This shield closes the drive end of a 0.37 kW motor and is also its mounting face. The whole motor, about 8 kg, hangs from it. Datum: mounting face and shaft axis, z toward the fan.

- Driven unit: IEC 71 B14, 105 mm face, 70 mm recess 3 mm deep, four M6 bolts on 85 mm at 45 degrees, reaching 9.5 mm in.
- Bearing: 35 x 11 mm, z 8 to 19, pushed toward the mounting face.
- Seal: 26 x 7 mm, z 0.5 to 7.5.
- Frame: 110 mm bore, joint at z 31, four M5 screws on 125 mm at 0, 90, 180 and 270 degrees.
- Winding: 98 mm across from z 33; its leads lie outside it from z 39.

The air gap round the rotor is only 0.25 mm, so the bearing must sit true to the frame. A jam gives about 6.3 Nm of reaction, 2.5 times the rated 2.52 Nm; allow 13 % more. Halls are hosed down: IP55. We build 20,000 motors a year.

The shield has to join three things on one axis: the driven unit, the bearing and the frame. At 20,000 a year I die-cast it in A380 and turn both sides.

The bearing seat and the 109.96 mm frame spigot are turned from the same side. With 0.04 mm of play in the frame the shield can sit 0.02 mm off centre, which a 0.25 mm air gap can bear. The spigot is 6 mm long and ends at z 37, short of the winding's leads.

The front wall is about 4 mm thick, also behind the 70 mm spigot. Four ribs run from the bearing boss through the bolt bosses to the outer wall, and carry the hanging motor's load into the mounting bolts.

The M6 threads are 12 mm deep for bolts that reach 9.5 mm. They are blind, so no water gets through them. A groove in the frame spigot takes a 2 mm O-ring and squeezes it to 1.5 mm. Four lugs, 8 mm thick, take the frame screws outside this seal.

The part in CadQuery (millimetres):

```python
"""Drive shield."""

from math import copysign, cos, radians, sin, sqrt, tan
import cadquery as cq


def ring(circle, count, start=0):
    """Places evenly spaced on a circle of that diameter."""
    return [(circle / 2 * cos(a), circle / 2 * sin(a)) for a in (radians(start + k * 360 / count) for k in range(count))]


def stepped(start, z, steps, end, lead=None, edge=0.5):
    """Turned outline: a face from diameter start at z, chamfered steps (diameter, to z), and a face to diameter end. The first may have a lead-in (rise, length)."""
    points = [(start / 2, z)]
    for d, to in steps:
        rise = d / 2 - points[-1][0]
        c, run = lead or [edge if abs(rise) > 2 * edge else abs(rise)] * 2
        points += [(d / 2 - copysign(c, rise), z), (d / 2, z + copysign(run, to - z)), (d / 2, to)]
        z, lead = to, None
    return list(dict.fromkeys((round(r, 4), round(h, 4)) for r, h in points + [(end / 2, z)]))


STOCK, BORE_STOCK = 0.5, 0.6  # on a cast face, on a cast diameter
SLIP = 0.04
PITCH = {3: 0.5, 4: 0.7, 5: 0.8, 6: 1, 8: 1.25, 16.66: 1.337, 20: 1.5}
CLEAR = {3: 3.4, 4: 4.5, 5: 5.5, 6: 6.6, 8: 9}
BORE_LEAD = (0.8, 0.8 / tan(radians(30)))
BEARINGS = {6010: (50, 80, 16), 7305: (25, 62, 17), 7206: (30, 62, 16), 6004: (20, 42, 12), 6001: (12, 28, 8), 6202: (15, 35, 11), 637: (7, 26, 9)}
MOTOR_FLANGE, MOTOR_SPIGOT, MOTOR_BOLTS, MOTOR_THREAD = 105, 70, ring(85, 4, 45), 12
BARREL = 116
STATOR_D = 110
FRAME_FROM = 31
LUG_CIRCLE = 125
LUG = 12
SHIELD_LUG = 8
SHIELD_SCREWS = ring(LUG_CIRCLE, 4)
MOTOR_SEAL = 26
DRIVE_SEAT = 8
SHIELD_SPIGOT = 6
SHIELD_GROOVE = (STATOR_D - 3, 1.7, 2.65)
DRIVE_FRONT = stepped(MOTOR_SEAL - 4, -2.5, [(MOTOR_SPIGOT, 0)], MOTOR_FLANGE + 4)
DRIVE_RIM = stepped(98, FRAME_FROM + SHIELD_SPIGOT, [(STATOR_D - SLIP, FRAME_FROM)], LUG_CIRCLE + LUG + 4)
DRIVE_BORE = stepped(46, DRIVE_SEAT + BEARINGS[6202][2], [(BEARINGS[6202][1], DRIVE_SEAT), (MOTOR_SEAL, -4)], MOTOR_SEAL - 4)


def lean(depth, inside=False):
    """How far a die-cast wall leans over its depth."""
    return sqrt(abs(depth)) / (5.8 if inside else 10)


def turned(outline):
    return cq.Workplane("XZ").polyline(outline).close().revolve(360, (0, 0, 0), (0, 1, 0))


def rod(d, z0, z1, d1=None):
    return turned([(0, z0), (d / 2, z0), ((d1 or d) / 2, z1), (0, z1)])


def tube(bore, d, z0, z1):
    return turned([(bore / 2, z0), (d / 2, z0), (d / 2, z1), (bore / 2, z1)])


def boss(d, root, tip):
    """A cast boss, d across at its tip."""
    return rod(d, tip, root, d + 2 * lean(tip - root))


def core(d, mouth, floor):
    """A cast hole, d across at its mouth."""
    return rod(d, mouth, floor, d - 2 * lean(mouth - floor, True))


def skim(outline, way):
    """What the lathe takes off a casting, from the side way (+1 or -1)."""
    far = outline[0][1] + 3 * way
    return turned(outline + [(outline[-1][0], far), (outline[0][0], far)])


def tap_drill(d):
    return round(d - PITCH[d] + 0.01, 1)


def drill_depth(d, depth):
    return depth + 1.6 * PITCH[d]


def tapped(d, depth):
    """A tapped hole that goes up from z = 0."""
    r, floor = tap_drill(d) / 2, drill_depth(d, depth)
    return turned([(0, -1), (d / 2, -1), (d / 2, depth), (r, depth), (r, floor), (0, floor + r / tan(radians(70)))])


def lead_in(d, z, way):
    """Outline of the cone at the mouth z of a bore, which looks toward way (+1 or -1)."""
    return [(d / 2 + BORE_LEAD[0], z), (d / 2, z - way * BORE_LEAD[1])]


def mouth(d, z, way):
    outline = lead_in(d, z, way)
    return turned([(0, z), *outline, (0, outline[-1][1])])


def pilot(d, depth):
    """A cored lead for a drill of that size, which keeps its boss from being a lump."""
    return core(d - 0.3, -STOCK, depth)


def tap_pilot(d, depth):
    return pilot(tap_drill(d), drill_depth(d, depth))


def copies(shape, locations):
    return cq.Workplane(obj=cq.Compound.makeCompound([shape.val().moved(loc) for loc in locations]))


def at(shape, places):
    """Copies of a shape at places."""
    return copies(shape, [cq.Location((x, y, 0)) for x, y in places])


def around(shape, count, start=0):
    return copies(shape, [cq.Location((0, 0, 0), (0, 0, 1), start + k * 360 / count) for k in range(count)])


def wedge(root, tip, height):
    """A rib or pad that tapers from one rectangle to another."""
    return cq.Workplane().rect(*root).workplane(offset=height).rect(*tip).loft(ruled=True)


def clip_groove(d, z, width):
    return tube(d, d + 4, z, z + width)


def lug_outline(z, r):
    x, root = LUG_CIRCLE / 2, BARREL / 2 - 2.5
    return (
        cq.Workplane(origin=(0, 0, z))
        .moveTo(root, -r - 0.6)
        .lineTo(x, -r)
        .threePointArc((x + r, 0), (x, r))
        .lineTo(root, r + 0.6)
        .close()
        .val()
    )


def lug(z0, z1):
    """A bolt lug on +x, which narrows toward z1."""
    return cq.Workplane(obj=cq.Solid.makeLoft([lug_outline(z0, LUG / 2), lug_outline(z1, LUG / 2 - lean(z1 - z0))]))


def drive_shield_casting():
    rim, end, seat = FRAME_FROM + STOCK, FRAME_FROM + SHIELD_SPIGOT + STOCK, DRIVE_SEAT + BEARINGS[6202][2] + STOCK
    step = FRAME_FROM - SHIELD_LUG
    hollow = (
        turned([(0, end), (0, seat), (20.5, seat), (21.3, 1.5), (31, 1.5), (33, 4), (48.5, 4), (51, step), (51.7, end)])
        .cut(at(boss(12, 0, 17.5), MOTOR_BOLTS))
        .cut(around(wedge((40, 4), (40, 2.6), 15).translate((36, 0, 0)), 4, 45))
        .cut(around(wedge((8, 8), (8, 6.5), 17).translate((49, 0, 0)), 4, 45))
    )
    return (
        turned([(0, -STOCK), (MOTOR_FLANGE / 2, -STOCK), (56.5, step), (BARREL / 2 - 0.4, step), (BARREL / 2, rim), (0, rim)])
        .union(boss(STATOR_D + BORE_STOCK, rim, end))
        .union(boss(MOTOR_SPIGOT + BORE_STOCK, 0, -2.5 - STOCK))
        .union(around(lug(rim, step), 4))
        .cut(hollow)
        .cut(core(BEARINGS[6202][1] - BORE_STOCK, seat, DRIVE_SEAT + STOCK))
        .cut(core(MOTOR_SEAL - BORE_STOCK, -2.5 - STOCK, DRIVE_SEAT + STOCK))
        .cut(at(tap_pilot(6, MOTOR_THREAD), MOTOR_BOLTS))
    )


result = (
    drive_shield_casting()
    .cut(skim(DRIVE_FRONT, -1))
    .cut(at(tapped(6, MOTOR_THREAD), MOTOR_BOLTS))  # IEC 71 B14 face
    .cut(skim(DRIVE_RIM, 1))
    .cut(skim(DRIVE_BORE, 1))
    .cut(mouth(MOTOR_SEAL, DRIVE_FRONT[0][1], -1))
    .cut(clip_groove(*SHIELD_GROOVE).translate((0, 0, FRAME_FROM)))
    .cut(at(rod(CLEAR[5], FRAME_FROM - SHIELD_LUG - 1, FRAME_FROM), SHIELD_SCREWS))
)
```
